Between a conveyor's sliding bed and its drive pulley the belt needs support, and the two plates that hold the pulley need a tie. This bar does both.

Origin: mid-width, on the line of the end screws; x towards the pulley, z from the frame's lower edge.

- End faces: one meets a 1.5 mm sheet on its plate at y = -383.7, the other its plate at y = 385.2. Each plate has an M6 screw at z = 56 and a 4 mm spring pin at z = 43 that enters up to 12 mm.
- Belt underside at z = 70. At y = 0 it has a rib 6 mm wide and 3 mm deep.
- Bed ends at x = -41. Pulley: 60 mm diameter, axis at x = 37.5, z = 40.
- A cable tray lies against the face x = -6, with M4 screws at z = 49, y = -345.2 and -285.2.
- Load: 670 N at mid-span.
- Quantity: 250 a year.

A constant section with a flat top suits an extrusion in 6063-T6, faced to 768.9 mm and anodised black.

The body is 12 mm wide and starts at z = 35. On top, a 3 mm flange reaches 24 mm towards the bed and 19 mm towards the pulley. Its lower corner still clears the pulley by more than 2.5 mm.

Two ports run through the profile. One is tapped M6, 18 mm deep at each end. The other is opened to 4 mm for the pins, which stop the plates from turning about their screws.

A groove 8 mm wide and 3.5 mm deep lets the belt's rib through. It cuts the flange right at mid-span, so the body alone must carry the load there: 670 × 769 / 4 = 129 N m on about 1,630 mm³ gives 79 MPa, which 6063-T6 bears. Two M4 threads in the side take the tray.

The model, in OpenSCAD:

```openscad
// Drive link.

$fn = 96;

RAIL_Y = 385;  // outer faces of the rails
HEAD_PLAY = 0.4;  // across the deck
PLATE_Y = RAIL_Y + HEAD_PLAY / 2;  // inner faces of the head plates
SHEET_T = 1.5;  // sheet between the near end and its plate
GROOVE_W = 8;
GROOVE_H = 3.5;
RAIL_H = 70;
SLOT_Z = 56;
PROFILE_R = 0.4;
BED_T = 3;
BED_Z = RAIL_H - BED_T;
DOWEL_D = 4;
DOWEL_Z = 43;
TRAY_SCREWS_AT = [40, 100];
TRAY_SCREW_Z = 49;
// body, its lower edge, and the flange's reach to each side
LINK_W = 12;
LINK_Z = 35;
LINK_IN = 24;
LINK_OUT = 19;
LINK_VOID_Z = 63.5;
LINK_VOID = [6, 3];
LINK_TAP = 18;
LINK_DOWEL = 13;
DOWEL_PORT = 3.6;
PITCH = 1;  // M6
DRIVE_LINK_ENDS = [SHEET_T - PLATE_Y, PLATE_Y];
eps = 0.01;

// x is measured outward from the link's screw.
module link_section() {
    r = 2 * PROFILE_R;
    difference() {
        // rounds the outer and the inner corners alike
        offset(r = r) offset(r = -2 * r) offset(delta = r)
            polygon([
                [-LINK_W / 2, LINK_Z], [LINK_W / 2, LINK_Z],
                [LINK_W / 2, BED_Z], [LINK_OUT, BED_Z],
                [LINK_OUT, RAIL_H], [-LINK_IN, RAIL_H],
                [-LINK_IN, BED_Z], [-LINK_W / 2, BED_Z]
            ]);
        translate([0, LINK_VOID_Z])
            offset(r = r) offset(delta = -r)
                square(LINK_VOID, center = true);
        translate([0, SLOT_Z])
            circle(d = 6 - PITCH);
        translate([0, DOWEL_Z])
            circle(d = DOWEL_PORT);
    }
}

// Between those two values of y; where a sheet lies on an end, the link is so much shorter.
module link(near, far) {
    difference() {
        translate([0, far, 0])
            rotate([90, 0, 0])
                linear_extrude(height = far - near)
                    link_section();
        for (hole = [[6, SLOT_Z, LINK_TAP], [DOWEL_D, DOWEL_Z, LINK_DOWEL]], y = [near, far])
            translate([0, y, hole[1]])
                rotate([sign(y) * 90, 0, 0])
                    translate([0, 0, -eps])
                        cylinder(d = hole[0], h = hole[2] + eps);
        translate([-(LINK_IN + LINK_OUT), -GROOVE_W / 2, RAIL_H - GROOVE_H])
            cube([2 * (LINK_IN + LINK_OUT), GROOVE_W, 2 * GROOVE_H]);
    }
}

difference() {
    link(DRIVE_LINK_ENDS[0], DRIVE_LINK_ENDS[1]);
    for (at = TRAY_SCREWS_AT)
        translate([0, at - PLATE_Y, TRAY_SCREW_Z])
            rotate([0, 90, 0])
                cylinder(d = 4, h = LINK_W + 2 * eps, center = true);
}
```
